- Front wheel of a dummy crawler on a 1:87 steam shovel kit. It supports one end of a rigid, one-piece belt that doesn't run.
- Datum: the wheel's axis, at the belt's middle plane.
- Stub axles of 1.4 mm diameter come in from both sides and meet at the middle plane. The frames that carry them have their inner faces 1.6 mm either side.
- The belt has an inner rail 1.2 mm wide, curved here to an inside radius of 2.9 mm. Beside the rail, the shoes' inner lugs come in to a radius of 3.35 mm.
- The wheel at the belt's other end stops it from shifting sideways one way; this one must stop it the other way.
- Load: a finger's push of 1 N.
- Made by a plastic-kit moulder and built at home. 10,000 a year.

The wheel has to fill the belt's end, sit between two frames and block the belt on one side only. I mould it in polystyrene, which the builder can cement, and draw it along the axle with the parting round the flange.

The tread is 5.65 mm in diameter and 1.2 mm wide, leaving 0.075 mm all round inside the rail. A single flange, 0.8 mm thick and 3.25 mm in radius, overlaps the rail's side by 0.35 mm and still passes 0.1 mm inside the shoe lugs. With the other side open, the wheel slides into the closed loop from the side.

The hub is 3.2 mm long, so it fills the space between the frames and keeps the wheel on the belt's middle plane. Its 1.55 mm bore runs right through, takes both stub axles and leaves 0.15 mm for cement.

The part in OpenSCAD (millimetres):

```openscad
// Idler.

$fn = 96;

WALL = 0.8;
CEMENT = 0.15;
RAIL_R = 2.9;
RAIL_W = 1.2;
AXLE_D = 1.4;
TRACK_IN = 1.6;

face = RAIL_W / 2;
eps = 0.01;

module flange() {
    translate([0, 0, face])
        cylinder(r = RAIL_R + 0.35, h = WALL);
}

module rim() {
    cylinder(r = RAIL_R - CEMENT / 2, h = 2 * face, center = true);
}

module hub() {
    cylinder(r = AXLE_D / 2 + WALL, h = 2 * TRACK_IN, center = true);
}

module bore() {
    cylinder(d = AXLE_D + CEMENT, h = 2 * (TRACK_IN + eps), center = true);
}

// The axle runs along y, with the flange on the -y side.
rotate([90, 0, 0])
    difference() {
        union() {
            flange();
            rim();
            hub();
        }
        bore();
    }
```
